A control cabinet has a window in each side wall where its fan moves air. Fill it with a panel that lets air and a lamp's light through but keeps fingers out. Twenty a year, two to a cabinet, preferably one part number.

The origin is the window's lower rear corner, x forward, z up. The window is 326 × 160 mm. Round it the wall has 3.4 mm holes at (20, −8), (305, −8), (20, 170), (305, 170), (−13, 37), (−13, 126), (334, 37) and (334, 126). The panel goes behind the wall, between two upright bars that lie against the wall's back: one ends at x = −23, the other begins at x = 341.

A fan with a 114 mm opening is centred at (243, 78), on a bracket 15 mm behind the wall. A signal lamp at (172, 68) reaches 4 mm forward of that bracket. The panel also carries a 12 mm push button at (41, 123) and a 5 mm pilot lamp at (41, 141). It takes only the push of a finger.

A finger's push is the only load, so 1.52 mm 5052-H32 is enough, laser-cut flat. All holes go straight through, so one cut panel serves both sides. Its standoffs must point to the wall, so ten panels a year get them on one face and ten on the other; from then on there are a left and a right one.

It measures 361 × 194 mm and overlaps the window by 14 to 21 mm, which covers the screw holes and clears the bars by 2 mm at the rear and 1 mm in front. Eight 4.2 mm holes take pressed-in 8 mm standoffs. They hold the panel's outer face 6.5 mm behind the wall and leave about 3 mm to the lamp.

The air passes through 176 slots of 8 × 6 mm, 16 columns by 11 rows. Six millimetres is too narrow for a finger. The webs are 3 and 6 mm wide, so 48 / 132 = 36% of the field is open, about 8,450 mm² in all. The field covers the signal lamp and all but the edge of the fan's opening, and one slot lies in front of the lamp's centre. The rear part stays closed and carries the button in a 12.2 mm hole, with the pilot lamp above it. Edges are broken by 0.3 mm, except at the standoff holes, which need their full metal to clinch. The standoffs are pressed in before the black powder coat. Their threads and the holes for button and pilot lamp are plugged meanwhile, since a coat of 0.06 to 0.1 mm would leave the 5 mm lamp a hole of 4.8 to 4.9 mm.

The part in CadQuery (millimetres):

```python
"""Vent panel, drawn flat: x is forward, y is up, and the window's lower rear corner is at (-330, 502)."""

import cadquery as cq

THIN = 1.52
LAMP_HOLE = 12.2
WINDOW_SCREWS = [(y, z) for y in (-25, -310) for z in (494, 672)] + [(y, z) for y in (4, -343) for z in (539, 628)]
VENT = (-36, 522)
VENT_SLOT = (8, 6)
VENT_PITCH = (11, 12)
VENT_COUNT = (16, 11)
BUTTON_AT = (-289, 625)
PILOT_LAMP_AT = (-289, 643)


def box_plan(x0, x1, y0, y1, r=1):
    return cq.Sketch().push([((x0 + x1) / 2, (y0 + y1) / 2)]).rect(x1 - x0, y1 - y0).reset().vertices().fillet(r)


def grid(first, pitch, count):
    return [(first[0] - pitch[0] * i, first[1] + pitch[1] * k) for i in range(count[0]) for k in range(count[1])]


STANDOFF_D = 4.2


def make_vent_panel():
    return (
        cq.Workplane("XY")
        .placeSketch(box_plan(-351, 10, 486, 680, 3))
        .extrude(THIN)
        .faces(">Z")
        .workplane(origin=(0, 0, THIN))
        .pushPoints(grid(VENT, VENT_PITCH, VENT_COUNT))
        .rect(*VENT_SLOT)
        .cutThruAll()
        .pushPoints([BUTTON_AT])
        .hole(LAMP_HOLE)
        .pushPoints(WINDOW_SCREWS)
        .hole(STANDOFF_D)
        .pushPoints([PILOT_LAMP_AT])
        .hole(5)
    )


result = make_vent_panel()
```
